- Front end of the innermost of three nested drive shafts in a robot's forearm. It passes the torque to the wrist, which is slid on blind.
- Datum: the front end of the shaft's steel tube, 24 outside and 18 inside, to which it is joined for good. Lengths run forward.
- The next shaft surrounds it, with a bore of 27 up to 50, then a hole of 18.5. In front of that come a lip seal for 17 (53 to 56) and a needle bearing for 17 (58 to 70). The stub is pushed through all of these from the rear.
- A loose coupling covers 72.5 to 125.5. Its inner spline is an involute one, module 0.6, 25 teeth, 20°.
- The wrist's own shaft begins at 100.
- Peak torque about 50 N·m, both ways. Grease in front of the seal.
- 1,000 a year.

Everything in front must pass through a 17 mm bearing and seal, so the diameters step down toward the nose. The stub is turned from 16MnCr5. Its front end is case hardened for needles, lip and spline, while the rear stays soft for welding.

A spigot of 17.7 mm, 25 mm long, lines the stub up in the tube. The body keeps the tube's 24 mm up to 36, then tapers to 19 mm at 46, inside the 27 mm bore.

The journal is 16.98 mm from 46 to 72 and serves both seal and bearing. The spline's tips are at 16.2 mm, so they pass the needles with 0.4 mm to spare all round. The seal's lip is tighter, about 16.4 mm before the journal stretches it, and the 18.5 mm hole does not centre the teeth, so they can nick it. For assembly they wear a greased film sleeve, 0.2 mm thick, which is drawn off at the front.

The teeth run at full height from 83 to 95 and die out in the point at 97. A neck of 13.4 mm behind them gives the cutter its run-out. It is the weakest section: 16 × 50,000 / (π × 13.4³) = 106 MPa in shear.

The last 4 mm taper to 11 mm. This point finds the coupling as the wrist goes on, and it stops 1 mm short of the wrist's own shaft.

CAD program (CadQuery, mm):

```python
"""J6 front stub."""

import math
import cadquery as cq


def polar(radius, angle):
    return radius * math.cos(math.radians(angle)), radius * math.sin(math.radians(angle))


LEAD_IN = 0.5
STUB_SPIGOT, TUBE_PLAY = 25, 0.3

# J6 stub spline; about 20 MPa on the flanks at peak torque
module, count = 0.6, 25
start, end = 83, 99
backlash = 0.03  # off each tooth's thickness


def half_tooth(radius):
    """Half the angle that a 20 degree involute tooth fills at a radius."""
    pitch, pressure = module * count / 2, math.radians(20)
    roll = math.acos(min(1, pitch * math.cos(pressure) / radius))
    return (math.pi * module / 2 - backlash) / 2 / pitch + math.tan(pressure) - pressure - math.tan(roll) + roll


def spur_gaps():
    """The gaps between the teeth; a tooth stands on +X."""
    pitch = module * count / 2
    root = pitch - 1.25 * module
    foot = max(pitch * math.cos(math.radians(20)), root + 0.1)
    radii = [root, *(foot + (pitch + 1.1 * module - foot) * (k / 5) ** 1.5 for k in range(6))]
    flanks = [
        [polar(r, 360 * k / count - s * math.degrees(half_tooth(r))) for r in radii[::s]]
        for k in range(count)
        for s in (1, -1)
    ]
    gaps = cq.Workplane("XY", origin=(0, 0, start)).circle(pitch + 3 * module).moveTo(*flanks[0][0])
    for rising, falling, following in zip(flanks[::2], flanks[1::2], [*flanks[2::2], flanks[0]]):
        gaps = (
            gaps.lineTo(*rising[1])
            .spline(rising[2:], includeCurrent=True)
            .lineTo(*falling[0])
            .spline(falling[1:-1], includeCurrent=True)
            .lineTo(*falling[-1])
            .lineTo(*following[0])
        )
    return gaps.close().extrude(end - start)


spigot = (18 - TUBE_PLAY) / 2
seat = (17 - 0.02) / 2

# (radius, z) along the outside; edges that stand out are chamfered
profile = [
    (0, -STUB_SPIGOT),
    (spigot - LEAD_IN, -STUB_SPIGOT),
    (spigot, -STUB_SPIGOT + LEAD_IN),
    (spigot, 0),
    (24 / 2 - LEAD_IN, 0),
    (24 / 2, LEAD_IN),
    (24 / 2, 36),
    (19 / 2, 46),
    (seat, 46),
    (seat, 72 - LEAD_IN),
    (seat - LEAD_IN, 72),
    (13.4 / 2, 72),
    (13.4 / 2, start),
    (16.2 / 2 - LEAD_IN, start),
    (16.2 / 2, start + LEAD_IN),
    (16.2 / 2, 95),
    (11 / 2, end),
    (0, end),
]

stub = cq.Workplane("XZ").polyline(profile).close().revolve(360, (0, 0), (0, 1))

result = stub.cut(spur_gaps())
```
